Each load roller of our pallet stacker turns on an axle held between two rocker plates. Design that axle; we need 1,200 a year.

Measured from the roller's mid-plane, two 6204 ball bearings (bore 20 mm, 14 mm wide) sit with their centres at 28 mm each side. The rockers are 10 mm thick, with their mid-planes at 42 mm each side and 20 mm eyes. Each rocker has a 5 mm hole drilled through the eye in its mid-plane, square to the axle. Shims between bearing and rocker leave the roller 1 mm of end play.

The roller carries up to 4 kN. The axle must neither turn nor creep sideways, and nothing may stand out more than 0.5 mm past the rockers, because the leg is only 1 mm away. The air is damp at times. A workshop must be able to change the roller.

The bearings turn, so the axle can stand still. Half the load enters 14 mm inside each rocker, which makes 2,000 × 14 = 28 N m. On a plain 20 mm shaft that is 36 MPa, so C45 needs no hardening and the shaft needs no shoulders.

Plated, it measures 19.99 mm, so that it slides through bearings and eyes by hand. The length is 94 mm, flush with the rockers' outer faces. One millimetre chamfers lead it in.

A 5 mm cross hole at 42 mm each side takes a spring pin through rocker and axle. The pins stop both turning and creep, need no room outside, and can be driven out to change a roller. The holes lie at the supports, where the bending has died away.

Zinc plating keeps off rust. I turn the shaft's diameter smaller by twice the thickness of the coat, which would otherwise use up the fit.

The model, in OpenSCAD:

```openscad
// Load axle.

$fn = 96;

ROCKER_T = 10;
ROCKER_X = 42;
ROLL_PIN = 5;
AXLE_FIT = 19.99;
AXLE_L = 2 * ROCKER_X + ROCKER_T;
CHAMFER = 1;

module axle(d, length, c) {
    rotate_extrude()
        polygon([
            [0, -length / 2],
            [d / 2 - c, -length / 2],
            [d / 2, -length / 2 + c],
            [d / 2, length / 2 - c],
            [d / 2 - c, length / 2],
            [0, length / 2]
        ]);
}

difference() {
    axle(AXLE_FIT, AXLE_L, CHAMFER);
    for (s = [-1, 1])
        translate([0, 0, s * ROCKER_X])
            rotate([0, 90, 0])
                cylinder(d = ROLL_PIN, h = 2 * AXLE_FIT, center = true);
}
```
